A belt pulley slides on a motor shaft against a shoulder and must be kept from coming off. Its hub ends in a face with a flat 28 mm across and an 11 mm bore, chamfered to 12 mm. The 11 mm shaft stops 0.5 mm short of that face and has an M4 thread in its end, 12 mm deep. The retaining piece has to press on the hub, never on the shaft, and hold at least 150 N along the axis as well as the screw's own clamping force. It turns with the pulley at up to 4,000 rpm, indoors, with up to 9 mm free ahead of the hub. Nothing may stick out that could catch a sleeve. Plan for 3,000 a year.

A washer under an ordinary screw head would leave the head standing out, so the disc takes an M4 × 12 countersunk screw. The countersink opens to 10 mm for the 8 mm head, which sinks 0.8 mm below the face.

The disc is 25.5 mm across, inside the hub's 28 mm flat, and bears from the 12 mm bore chamfer outward. Because the shaft ends 0.5 mm lower, all the clamping goes into the hub and its shoulder. A tightened M4 gives roughly 1,500 N, spread over about 380 mm², or 4 MPa.

At 3 mm thick it holds the full cone of the head and leaves a 4.5 mm hole at the bottom. The screw still reaches about 9 mm into the shaft.

It is a plain round part, so it is turned and parted off from free-cutting bar, faced on the back and zinc plated. Edges are broken 0.2 mm, and the piece is the same all round, which keeps it in balance.

CAD program (CadQuery, mm):

```python
"""End disc. z = 0 bears on the pulley's hub."""

import cadquery as cq

CLEAR = {3: 3.4, 4: 4.5, 5: 5.5}
DISC_D, DISC_T, DISC_SINK = 25.5, 3, 10
EDGE_BREAK = 0.2

disc = (
    cq.Workplane("XY")
    .circle(DISC_D / 2)
    .extrude(DISC_T)
    .edges("%CIRCLE")
    .chamfer(EDGE_BREAK)
    .faces(">Z")
    .workplane(origin=(0, 0, DISC_T))
    .cskHole(CLEAR[4], DISC_SINK, 90)
)

result = disc
```
